A hollow gantry column is open at the top and needs a lid that keeps glue and dirt off the wires inside. Datum: the column's front inner corner, y rearward, x outward, height from the column's top.
- Column: 30 x 100 outside; the opening runs from x 8 to 26 and y 7 to 93, with 2 mm corners.
- Two M3 threads in the front wall at x 6 and 24, y 3.5.
- Inside the opening the head of an M5 screw stands on the inner wall: x 8 to 13, y 10.75 to 19.25, from 1.25 to 9.75 below the column's top.
- From y 60 rearward nothing may stand above the column's top: a mirrored lid closes the opposite column, where a cable chain rolls over that area.
- A hand may press on it with 50 N anywhere.
- 600 a year.

The screws are at the front and the rear must stay flush, so the cap has two levels. The front 32 mm is a 5 mm plate on top of the column, as wide as the column, and takes both screws. Behind it a tongue 4 mm thick lies inside the opening with its top level with the column's, 0.4 mm clear of the walls. The two levels overlap for 7 mm, so the tongue starts at y 25, 5.75 behind the screw head.

The tongue reaches 60.6 beyond the plate without support. Pressed at its end with 50 N, it sees 50 x 60.6 / (17.2 x 4² / 6) = 66 MPa and gives about 0.6 mm. 6061-T6 takes that with room to spare.

It is milled from bar in two set-ups, one for each level, then tumbled and anodised.

The model, in CadQuery:

```python
"""Left column cap. Origin at the column's front inner corner, level with its top; outward is -x."""

import cadquery as cq

CLEARANCE = {3: 3.4, 4: 4.5, 5: 5.5, 6: 6.6, 8: 9}
GAP = 0.4
COLUMN_W = 30
COLUMN_D = 100
COLUMN_R = 2
COLUMN_INNER, COLUMN_OUTER, COLUMN_END = 8, 4, 7  # walls
COLUMN_CAP, COLUMN_PLUG, COLUMN_CAP_SCREW = (32, 5), (25, 4), 9  # depth and height; start and thickness
SIDES = -1, 1


def patch(x0, x1, y0, y1, height, radius):
    """A block on z = 0 with rounded upright edges, by its sides; a negative height goes down."""
    return (
        cq.Workplane("XY")
        .center((x0 + x1) / 2, (y0 + y1) / 2)
        .rect(abs(x1 - x0), abs(y1 - y0))
        .extrude(height)
        .edges("|Z")
        .fillet(radius)
    )


side = -1

cap = patch(0, side * COLUMN_W, 0, COLUMN_CAP[0], COLUMN_CAP[1], COLUMN_R)
plug = patch(
    side * (COLUMN_INNER + GAP),
    side * (COLUMN_W - COLUMN_OUTER - GAP),
    COLUMN_PLUG[0],
    COLUMN_D - COLUMN_END - GAP,
    -COLUMN_PLUG[1],
    COLUMN_R,
)

result = (
    cap.union(plug)
    .copyWorkplane(cq.Workplane("XY", origin=(0, 0, COLUMN_CAP[1])))
    .pushPoints([(side * COLUMN_W / 2 + s * COLUMN_CAP_SCREW, COLUMN_END / 2) for s in SIDES])
    .hole(CLEARANCE[3], COLUMN_CAP[1])
)
```
